Join a ball screw to a stepper motor's shaft, and pass the screw's thrust to a bearing beyond. All lengths run from the screw's shoulder, which is 12 mm across. The screw's journal is 7.99 mm and 9.5 long; the motor's shaft is 6.34 mm, comes from the other side and ends at 10.5. A thrust washer, 17.45 across, 6.4 in the bore and 0.8 thick, must bear on a face at 23.5 and be kept central. Round it, a fixed plate leaves a recess 22.1 across whose floor is at 25.5. Torque is 0.9 N m at most in work and 1.2 N m in a stall, at up to 1,000 rpm; thrust toward the washer peaks at 1,200 N. Nothing may reach further than 17 mm from the axis. Shafts must come apart for repair. Build rate: 1,500 a year.

Thrust has to pass straight through, so this is a rigid clamp in one piece, 20 x 25 mm, turned from 6061-T6. The 8 and 6.35 mm bores are cut in one chucking, since a rigid coupling cannot absorb an offset between them.

A slit along the whole length and a cross slit through one half make two jaws, each with its own M3 screw, so either shaft can be released alone. Friction at the smaller bore needs 1,200 / (0.15 x 6.35) = 1,260 N in a stall. The screw sits further from the hinge than the bore and needs about 700 N for that, well within an M3.

The cross slit leaves about 129 mm², with its centroid 4.8 mm off the axis. At 1,200 N that gives 9 MPa of compression plus 35 of bending at the inner edge, 44 in all.

The motor end has a recess 18 x 1.5 that takes the washer with 0.28 mm all round; the motor's shaft, in the washer's 6.4 mm bore, keeps it central. This end turns inside the plate with 0.5 mm to its floor. Blue anodising finishes it.

CAD program (build123d, mm):

```python
"""Coupling. Stands on the screw's end. The long slit opens toward +x, and the clamp screws enter from +y."""

import math
from build123d import *

EDGE = 0.3  # broken edges and hole mouths
LEAD_IN = 0.5  # chamfer of the outer edges
DRILL_POINT = 140
CLEAR = {2: 2.2, 3: 3.4, 5: 5.3}
COUPLING_D = 20
COUPLING_L = 25
SCREW_BORE, SHAFT_BORE = 8, 6.35
SLIT_W, SLIT_PAST = 0.8, 6  # the long slit runs on past the bore to this radius
CROSS_SLIT_W = 1
CLAMP_OFFSET = 6.5
CLAMP_PITCH = 13
CLAMP_SEAT = 3.2
CLAMP_SINK_D = 6
THRUST_SEAT_D, THRUST_IN_COUPLING = 18, 1.5  # recess for the thrust washer in the motor end: diameter, depth
CLAMPS_Z = [(COUPLING_L + side * CLAMP_PITCH) / 2 for side in (-1, 1)]
UP = (Align.CENTER, Align.CENTER, Align.MIN)


def facing(origin, normal):
    """A place whose z is the outward normal of a face."""
    return Plane(origin, z_dir=normal).location


def hole(*steps, mouth=EDGE, point=False):
    """The room of a hole that runs down from z = 0 through steps of (diameter, depth), with a chamfered mouth."""
    outline, top = [(0, 0), (steps[0][0] / 2 + mouth, 0)], mouth
    for d, depth in steps:
        outline += [(d / 2, -top), (d / 2, -depth)]
        top = depth
    tip = d / 2 / math.tan(math.radians(DRILL_POINT / 2)) if point else 0
    with BuildPart(mode=Mode.PRIVATE) as room:
        with BuildSketch(Plane.XZ):
            Polygon(*dict.fromkeys(outline), (0, -depth - tip), align=None)
        revolve(axis=Axis.Z)
    return room.part


r = COUPLING_D / 2
screw_bore = hole((SCREW_BORE, (COUPLING_L + CROSS_SLIT_W) / 2))
shaft_bore = hole((SHAFT_BORE, COUPLING_L))
thrust_seat = hole((THRUST_SEAT_D, THRUST_IN_COUPLING))
clamp_hole = hole((CLAMP_SINK_D, r - CLAMP_SEAT), (CLEAR[3], r), (3, 2 * r), mouth=0)
with BuildPart() as coupling:
    Cylinder(r, COUPLING_L, align=UP)
    chamfer(coupling.edges().filter_by(GeomType.CIRCLE), LEAD_IN)
    with Locations(facing((0, 0, 0), (0, 0, -1))):
        add(screw_bore, mode=Mode.SUBTRACT)
    with Locations((0, 0, COUPLING_L)):
        add(thrust_seat, mode=Mode.SUBTRACT)
    with Locations((0, 0, COUPLING_L - THRUST_IN_COUPLING)):
        add(shaft_bore, mode=Mode.SUBTRACT)
    with Locations(*[facing((CLAMP_OFFSET, r, z), (0, 1, 0)) for z in CLAMPS_Z]):
        add(clamp_hole, mode=Mode.SUBTRACT)
    with Locations((-SLIT_PAST, 0, 0)):
        Box(COUPLING_D, SLIT_W, COUPLING_L, align=(Align.MIN, Align.CENTER, Align.MIN), mode=Mode.SUBTRACT)
    with Locations((0, 0, COUPLING_L / 2)):  # parts the two jaws, so that each closes on its own shaft
        Box(2 * COUPLING_D, COUPLING_D, CROSS_SLIT_W, align=(Align.CENTER, Align.MIN, Align.CENTER), mode=Mode.SUBTRACT)

result = coupling.part
```
